A hydrogen cylinder lies on top of a drone. This removable part closes the fuselage beneath it and carries it. Datum: the cylinder's axis, y aft from the aircraft's middle. The fuselage's outer surface is given.

- Cylinder: 130 across, straight from y = -135 to 100. A shoe, 48 wide and 1.8 thick, is bonded under it from y = -95 aft and up the rear dome; its two feet drop into the saddles and slide 13 aft.
- Two saddles, 38 x 32, at y = -75 and 62, seated 76 below the axis, with M3 inserts at x = ±14. They bring about 145 N down in a hard landing.
- Fuselage sides, 1.5 thick, end 66 below at y = -93, 50 at 0 and 39 at 120. M3 screws come through them at y = -66 (75 below) and 93 (48 below).
- Mast foot, 28 x 10, at y = 155, 23 below; screws at x = ±9, lead between.
- Cylinder's tail screw, M3, at y = 143.5, 22 below. Its latch hooks behind y = 160, at x = 15 to 23, 21 below.
- A sensor lead enters at (-22, -134).
- Rain; the little that gets in drains off through the fuselage's floor, and the boards below are varnished.
- 100 a year.

One skin has to follow a free-form surface and carry five different fittings. Sintered PA12 does both in one piece, without a mould, and is painted to match the fuselage.

The skin is about 1.5 thick and dips into a trough that stays 3 clear of the cylinder, so that the saddles alone carry it. The shoe takes up 1.8 of this and keeps 1.2. With a trough only 2 clear it would keep 0.2, which is less than the scatter of sintered parts, about 0.3, and it might bear on the skin before it seats in the saddles. Each saddle sits in a well with a floor and walls of 2, and is screwed from below.

The side screws need thread behind a thin wall. Four tabs, 10 wide and 6 thick, hang 0.15 inside the fuselage's sides and hold M3 inserts. They also guide the cradle in.

At the tail one block carries the mast, the insert for the tail screw and the latch's catch, so these three keep their places to each other. The slots in the deck are blind, against rain; a hole near the front passes the sensor's lead.

The model, in FreeCAD:

```python
"""Cradle. Here z counts up from the ground, and the cylinder's axis lies at z = 506; x runs to the aircraft's left."""

import math

import FreeCAD as App
import Part
from FreeCAD import Vector

SIDES = (-1, 1)
CLEAR = {2.5: 2.9, 3: 3.4, 4: 4.5}  # clearance holes
INSERT_D = 4
INSERT_DEEP = 5.5
WALL, FLOOR_T = 1.5, 2
WAIST_Z = 394
PLAN_WAIST, PLAN_BEVEL, PLAN_DECK = (-193, 58, 68, 65, 168, 40), (-192, 58, 68, 65, 176, 40), (-182, 37, 50, 50, 160, 20)
BEVEL_RISE = 22
BEVEL_LINE = [(-200, 404), (-172, 407), (-146, 417), (-119, 431), (-93, 443), (-50, 452), (0, 458), (66, 465), (120, 470), (185, 468)]  # y, z
DECK_LINE = [(-205, 418), (-170, 422), (-141, 431), (-112, 449), (-82, 462), (-40, 468), (0, 470), (72, 475), (132, 480), (190, 480)]
SEAM_LINE = [(-210, 431), (-113, 431), (-93, 440), (-50, 450), (0, 456), (66, 463), (120, 467), (190, 465)]  # between upper shell and cradle
CRADLE_SCREWS = [(-66, 431), (93, 458)]
TAB, TAB_GAP = (10, 6), 0.15  # width and thickness of the cradle's tabs
STRAP_SLOTS, STRAP_SIZE, RECESS_DEEP = [(53.5, -73), (60, 72)], (28, 2.5), 3.5  # the slots, the bevel's holes and the left deck hole are blind, against rain
DECK_HOLE, BEVEL_HOLE, DECK_HOLE_D = (22, -134), (62, 96), 4.5
MAST_Y, MAST_Z, MAST_PITCH = 155, 483, 18
TANK_D = 130
TANK_Z = 506
TANK_FRONT, TANK_REAR, TANK_HEEL = -135, 100, 38  # the straight part, and the depth of the rear dome
TROUGH_GAP = 3  # from the bare cylinder; its shoe takes up 1.8
SADDLE_YS, SADDLE_SIZE, SADDLE_Z, SADDLE_SCREW_X = (-75, 62), (38, 32), 430, 14
TAIL_Y, TAIL_Z, TAIL_LUG = 143.5, 484, (12, 3)
LATCH_XS = (15, 23)
LATCH_Y = 160
LATCH_T = 2
LATCH_PLAY = 0.2
CATCH_BLOCK = 6
CORE_T, CORE_Z, ROOT_H = 1.5, 378, 28
CORE_TOP = CORE_Z + 2 * CORE_T + ROOT_H

Z = Vector(0, 0, 1)
DOWN = Vector(0, 0, -1)


def rod(at, way, d, length):
    return Part.makeCylinder(d / 2, length, Vector(*at), way)


def block(xs, ys, zs):
    spans = (xs, ys, zs)
    return Part.makeBox(*[abs(high - low) for low, high in spans], Vector(*[min(span) for span in spans]))


def height(line, y):
    """The height of a line of (y, z) points at y."""
    (y0, z0), (y1, z1) = next((pair for pair in zip(line, line[1:]) if y <= pair[1][0]), line[-2:])
    return z0 + (z1 - z0) * (y - y0) / (y1 - y0)


def plan_points(plan, inset):
    nose, front, middle, rear, tail, r = plan
    nose, front, middle, rear, tail, r = nose + inset, front - inset, middle - inset, rear - inset, tail - inset, r - inset
    turns = [math.radians(a) for a in (12, 45, 78)]
    half = [(front - r + r * math.sin(t), nose + r - r * math.cos(t)) for t in turns]
    half += [((front + middle) / 2 + 0.5, -120), (middle - 1, -88), (middle, -45), (middle, 5), (middle, 55), ((middle + rear) / 2, 90)]
    half += [(rear - r + r * math.sin(t), tail - r + r * math.cos(t)) for t in reversed(turns)]
    other = [(-x, y) for x, y in reversed(half)]
    return [*half[-3:], (0, tail), *other, (0, nose), *half[:-3]]


def clamped_spline(points, start, end, knots):
    """A cubic spline through points at the given knots, with the given derivatives at its ends."""
    last = len(points) - 1
    h = [b - a for a, b in zip(knots, knots[1:])]
    chords = [(b - a) * (1 / step) for a, b, step in zip(points, points[1:], h)]
    factors, slopes = [0.0], [start]
    for i in range(1, last):
        pivot = 2 * (h[i - 1] + h[i]) - h[i] * factors[i - 1]
        right = (chords[i - 1] * h[i] + chords[i] * h[i - 1]) * 3
        factors.append(h[i - 1] / pivot)
        slopes.append((right - slopes[i - 1] * h[i]) * (1 / pivot))
    slopes.append(end)
    for i in range(last - 1, 0, -1):
        slopes[i] = slopes[i] - slopes[i + 1] * factors[i]

    poles = [points[0], points[0] + start * (h[0] / 3)]
    for i in range(1, last):
        a = points[i] + slopes[i] * (h[i] / 3)
        b = points[i + 1] - slopes[i + 1] * (h[i] / 3)
        poles.append(a - (b - a) * (h[i - 1] / h[i]))
    poles += [points[last] - end * (h[-1] / 3), points[last]]
    curve = Part.BSplineCurve()
    curve.buildFromPolesMultsKnots(poles, [4] + [1] * (last - 1) + [4], knots, False, 3)
    return curve.toShape()


def plan_edges(plan, inset, z):
    """A closed outline of the fuselage, level at z or following a line: tail, side, nose and side."""
    guide = plan_points(PLAN_WAIST, 0)
    steps = [0.0]
    for a, b in zip(guide, guide[1:] + guide[:1]):
        steps.append(steps[-1] + math.dist(a, b))
    points = [Vector(x, y, z(y) if callable(z) else z) for x, y in plan_points(plan, inset)]
    curve = Part.BSplineCurve()
    curve.interpolate(Points=points, PeriodicFlag=True, Parameters=steps)
    count = len(points)
    joints, points = (0, 6, 13, 19, count), points + points[:1]
    ways = {k: curve.getD2(steps[k or count] - 1e-6)[2] for k in joints}
    return [clamped_spline(points[a:b + 1], ways[a], ways[b], steps[a:b + 1]) for a, b in zip(joints, joints[1:])]


def tank(grow=0.0):
    """The cylinder: a ball in front, a shallow dome behind."""
    r, heel = TANK_D / 2 + grow, TANK_HEEL + grow
    nose, tail = Vector(0, TANK_FRONT - r, TANK_Z), Vector(0, TANK_REAR + heel, TANK_Z)
    front, rear = Vector(r, TANK_FRONT, TANK_Z), Vector(r, TANK_REAR, TANK_Z)
    bend = Vector(r * math.sqrt(0.5), TANK_FRONT - r * math.sqrt(0.5), TANK_Z)
    dome = Part.Ellipse(rear, tail, Vector(0, TANK_REAR, TANK_Z))
    outline = Part.Wire([
        Part.Arc(nose, bend, front).toShape(),
        Part.makeLine(front, rear),
        dome.toShape(0, math.pi / 2),
        Part.makeLine(tail, nose),
    ])
    return Part.Face(outline).revolve(Vector(0, 0, TANK_Z), Vector(0, 1, 0), 360)


def fuselage(inset=0.0):
    """The fuselage's outer body from the waist up, or with an inset the room inside it."""
    def bevel_z(y):
        return height(BEVEL_LINE, y) - inset / 2

    rings = [plan_edges(PLAN_WAIST, inset, WAIST_Z), plan_edges(PLAN_BEVEL, inset, bevel_z),
             plan_edges(PLAN_DECK, inset, lambda y: bevel_z(y) + BEVEL_RISE), plan_edges(PLAN_DECK, inset, TANK_Z - 4)]
    bands = [Part.makeRuledSurface(a, b) for low, high in zip(rings, rings[1:]) for a, b in zip(low, high)]
    skin = Part.Compound([Part.Face(Part.Wire(rings[0])), *bands, Part.Face(Part.Wire(rings[-1]))])
    skin.sewShape()
    body = Part.makeSolid(skin.Shells[0])

    line = [Vector(-TANK_D, y, z - inset * 1.15) for y, z in DECK_LINE]
    deck = Part.BSplineCurve()
    deck.interpolate(line)
    over = Part.makePolygon([line[-1], Vector(-TANK_D, line[-1].y, TANK_Z), Vector(-TANK_D, line[0].y, TANK_Z), line[0]])
    above = Part.Face(Part.Wire([deck.toShape(), *over.Edges])).extrude(Vector(2 * TANK_D, 0, 0))
    return body.cut(above).cut(tank(TROUGH_GAP + inset))  # trough for the cylinder


def on_skin(side, y, z):
    """The place on the fuselage's side at y and z: z looks out, y up."""
    inside = outside.common(Part.makeLine(Vector(side * TANK_D, y, z), Vector(0, y, z)))
    point = max((v.Point for v in inside.Vertexes), key=lambda p: abs(p.x))
    spot = Part.Vertex(point)
    face = min(outside.Faces, key=lambda f: f.distToShape(spot)[0])
    normal = face.normalAt(*face.Surface.parameter(point))
    across = Z.cross(normal)
    return App.Placement(point, App.Rotation(across, normal.cross(across), normal, "ZXY"))


def cradle_screw_places():
    return [on_skin(side, y, z) for side in SIDES for y, z in CRADLE_SCREWS]


def cradle_tabs(past_seam):
    width, thick = TAB
    tabs = []
    for place in cradle_screw_places():
        top = height(SEAM_LINE, place.Base.y + width / 2) - place.Base.z + past_seam
        tab = block((-width / 2, width / 2), (-5, top), (-WALL - TAB_GAP, -WALL - TAB_GAP - thick))
        tab = tab.cut(rod((0, 0, 0), DOWN, INSERT_D, 2 * thick))
        tabs.append(tab.transformed(place.toMatrix()))
    return tabs


def above_seam():
    """All that belongs to the cradle: what lies above the seam, and the trough between the upper shell's walls."""
    outline = [*SEAM_LINE, (SEAM_LINE[-1][0], TANK_Z), (SEAM_LINE[0][0], TANK_Z), SEAM_LINE[0]]
    side = Part.Face(Part.makePolygon([Vector(-TANK_D, y, z) for y, z in outline]))
    zone = side.extrude(Vector(2 * TANK_D, 0, 0))
    return zone.fuse(block((-58, 58), (SEAM_LINE[1][0], 140), (SEAM_LINE[1][1], TANK_Z))).removeSplitter()


def slot(x, y, length, width, z, high):
    """An upright slot that runs along y."""
    r, reach = width / 2, (length - width) / 2
    a, b = Vector(x + r, y - reach, z), Vector(x + r, y + reach, z)
    c, d = Vector(x - r, y + reach, z), Vector(x - r, y - reach, z)
    outline = Part.Wire([
        Part.makeLine(a, b),
        Part.Arc(b, Vector(x, y + reach + r, z), c).toShape(),
        Part.makeLine(c, d),
        Part.Arc(d, Vector(x, y - reach - r, z), a).toShape(),
    ])
    return Part.Face(outline).extrude(Vector(0, 0, high))


def deck_recesses(grow):
    """The blind slots and holes; grown, the walls behind them."""
    length, width = [size + 2 * grow for size in STRAP_SIZE]
    high = TANK_Z - CORE_TOP
    recesses = [slot(side * x, y, length, width, CORE_TOP, high) for side in SIDES for x, y in STRAP_SLOTS]
    for x, y in (DECK_HOLE, BEVEL_HOLE, (-BEVEL_HOLE[0], BEVEL_HOLE[1])):
        recesses.append(rod((x, y, CORE_TOP), Z, DECK_HOLE_D + 2 * grow, high))
    below = outside.translated(Vector(0, 0, -RECESS_DEEP - 1.5 * grow))
    return [recess.cut(below) for recess in recesses]


LATCH_Z = TAIL_Z + TAIL_LUG[1] - LATCH_T  # the underside of the latch's finger

outside = fuselage()
zone, tabs, hanging_tabs = above_seam(), cradle_tabs(25), cradle_tabs(0.3)
recesses, backing = deck_recesses(0), deck_recesses(WALL)
half_w, half_l = SADDLE_SIZE[0] / 2 + 0.3, SADDLE_SIZE[1] / 2 + 0.3
wells = [((-half_w - FLOOR_T, half_w + FLOOR_T), (y - half_l - FLOOR_T, y + half_l + FLOOR_T)) for y in SADDLE_YS]

room = fuselage(WALL)
for solid in [*tabs, *backing, *[block(*well, (SADDLE_Z - FLOOR_T, TANK_Z)) for well in wells]]:
    room = room.cut(solid)

openings = []
for y in SADDLE_YS:
    openings.append(block((-half_w, half_w), (y - half_l, y + half_l), (SADDLE_Z, TANK_Z)))
    for side in SIDES:
        openings.append(rod((side * SADDLE_SCREW_X, y, SADDLE_Z), DOWN, CLEAR[3], FLOOR_T + 1))
openings.append(rod((0, TAIL_Y, TAIL_Z), DOWN, INSERT_D, INSERT_DEEP))
openings.append(rod((0, MAST_Y, MAST_Z), DOWN, 5, 8))
for side in SIDES:
    openings.append(rod((side * MAST_PITCH / 2, MAST_Y, MAST_Z), DOWN, 2.5, 8))
openings.append(rod((-DECK_HOLE[0], DECK_HOLE[1], WAIST_Z), Z, DECK_HOLE_D, TANK_Z - WAIST_Z))

cradle = outside.cut(room).common(zone)
for recess in recesses:
    cradle = cradle.cut(recess)
added = [*hanging_tabs]
for well in wells:
    added.append(block(*well, (SADDLE_Z - FLOOR_T, SADDLE_Z + FLOOR_T)))
for x, top in ((MAST_PITCH / 2, MAST_Z), (LATCH_XS[0], LATCH_Z - LATCH_PLAY)):  # the latch's catch, beside the mast
    added.append(block((x, LATCH_XS[1] + 1), (LATCH_Y - CATCH_BLOCK, LATCH_Y), (MAST_Z - 5, top)))
added.append(block((-MAST_PITCH / 2 - 5, MAST_PITCH / 2 + 5), (MAST_Y - 7, MAST_Y + 7), (MAST_Z - 7, MAST_Z)))
added.append(block((-TAIL_LUG[0] / 2, TAIL_LUG[0] / 2), (TAIL_Y - 4.5, MAST_Y - 6.5), (MAST_Z - 7, TAIL_Z)))
for solid in added:
    cradle = cradle.fuse(solid)
cradle = cradle.removeSplitter()
for opening in openings:
    cradle = cradle.cut(opening)

result = cradle.removeSplitter()
Part.show(result)
```
